The main circuit boards and switchgear of a serving robot are to stand upright on one carrier behind its column, facing a service opening 242 wide with corners of 20 mm radius. Datum is the column's centre line at the lower of two cross bars. The bars are 16 high, 5 thick and 100 apart, with M5 threads 100 to each side, and lie on the back of the column, which is 35 square. The carrier holds:
- a 170 × 96 board centred 62 up, on M3 posts at ±80, ±43 and one 22 below its middle;
- two 50 × 76 boards at ±91, 55 down, on posts at ±20, ±33;
- a switchgear rail on M4 at ±61, 55 down;
- three modules on M4 at ±22, ±32 and ±100, 141 up.

The opening reaches from 271 below the datum to 171 above. Plugs are pushed on with up to 50 N. Nobody can reach behind the carrier once it is fitted. 150 a year.

Since nobody can hold a nut behind it, every thread must sit in the sheet. That calls for clinched posts and nuts, and 5052 aluminium is soft enough to take them. Thirteen holes of 4.2 take the M3 posts, eight of 5.4 the M4 nuts, and four of 5.5 the screws into the bars.

The sheet is 234 by 270, so the loaded panel passes the opening with 4 mm to spare at each side. Its corners are rounded to 8 mm, because the opening has round corners too. The four outermost posts set its width: they stand 6 mm from its edge, and a clinched M3 post needs about that, or the edge bulges and the post holds less. A sheet only as wide as the boards, 232, would leave them 5.

At 2 mm thick it is stiff enough: 50 N on the lower edge, 96 mm below the bar, bends it by 50 × 96³ / (3 × 69,000 × 156) = 1.4 mm. Two screws don't clamp it all along the bar, so it can also tilt there against the upper screws, 108 mm above the bar's underside, by up to 50 × 96² × 108 / (3 × 69,000 × 156) = 1.5 mm more. At about 3 mm the edge still clears the column, 5 mm behind it, and at 50 × 96 / 156 = 31 MPa the sheet springs back. The outline is laser-cut and the holes are drilled in a jig, which keeps the clinch holes round and to size. It stays flat, with no bends.

The part in FreeCAD (millimetres):

```python
"""Board panel. The origin is on the column's centre line at the floor, 400 below the brief's datum; z points up, and the boards face +y."""

import FreeCAD as App
import Part
from FreeCAD import Vector

BOARD_INSET = 5
PANEL_W, PANEL_Z, PANEL_T = 234, (296, 566), 2  # all boards and switchgear stand on this panel and face the hatch; its width leaves 6 beside the outermost posts
PANEL_BAR, PANEL_BAR_Z, PANEL_SCREW_X = (216, 5, 16), (400, 500), 100  # two flat bars across the column carry it
MAIN_BOARD, MAIN_BOARD_Z = (170, 96), 462
DRIVER_BOARD, DRIVER_BOARD_X, DRIVER_BOARD_Z = (50, 76), 91, 345
MODULE_Z, MODULES = 541, {"voice": (-66, (58, 44, 24)), "radio": (0, (34, 44, 14)), "sonar": (66, (58, 44, 24))}  # x and size of each box on the panel
MODULE_EAR = 5
RAIL_Z = 345
RAIL_SCREWS = 122
COLUMN = 35


def corners(size):
    return [(x * size[0] / 2, y * size[1] / 2) for y in (-1, 1) for x in (-1, 1)]


def drill(shape, holes):
    """Through holes along y in the shape, from (place, size) pairs."""
    return shape.cut([Part.makeCylinder(size / 2, 40, at - Vector(0, 20, 0), Vector(0, 1, 0)) for at, size in holes])


CLEAR = {3: 3.4, 4: 4.5, 5: 5.5, 6: 6.6, 8: 9}
CLINCH = {4: (5.4, 7.9, 2), 5: (6.4, 8.7, 2), 6: (8.7, 11, 4)}  # self-clinching nuts: hole, diameter, height


def board_holes(size):
    return corners((size[0] - 2 * BOARD_INSET, size[1] - 2 * BOARD_INSET))


def main_board_holes():
    return board_holes(MAIN_BOARD) + [(0, 22)]


PANEL_Y = COLUMN / 2 + PANEL_BAR[1] + PANEL_T


def on_panel(x, z):
    """A point on the board panel's rear face."""
    return Vector(x, PANEL_Y, z)


def on_board(place, holes):
    """A board's holes on the panel; the board's y points down."""
    return [place + Vector(x, 0, -y) for x, y in holes]


MAIN_PLACE, DRIVER_PLACES = on_panel(0, MAIN_BOARD_Z), [on_panel(way * DRIVER_BOARD_X, DRIVER_BOARD_Z) for way in (1, -1)]
STANDOFFS = on_board(MAIN_PLACE, main_board_holes())
for place in DRIVER_PLACES:
    STANDOFFS += on_board(place, board_holes(DRIVER_BOARD))
STANDOFF_D = 4.2  # M3 clinch standoff
MODULE_HOLES = [on_panel(x + way * (size[0] / 2 + MODULE_EAR), MODULE_Z) for x, size in MODULES.values() for way in (1, -1)]
RAIL_HOLES = [on_panel(way * RAIL_SCREWS / 2, RAIL_Z) for way in (1, -1)]
PANEL_SCREWS = [on_panel(way * PANEL_SCREW_X, z) for z in PANEL_BAR_Z for way in (1, -1)]
PANEL_HOLES = [(place, STANDOFF_D) for place in STANDOFFS] + [(place, CLINCH[4][0]) for place in MODULE_HOLES + RAIL_HOLES] + [(place, CLEAR[5]) for place in PANEL_SCREWS]

panel = Part.makeBox(PANEL_W, PANEL_T, PANEL_Z[1] - PANEL_Z[0], Vector(-PANEL_W / 2, PANEL_Y - PANEL_T, PANEL_Z[0]))
panel = panel.makeFillet(8, [e for e in panel.Edges if e.BoundBox.YLength > PANEL_T / 2])
panel = drill(panel, PANEL_HOLES)

result = panel
Part.show(result)
```
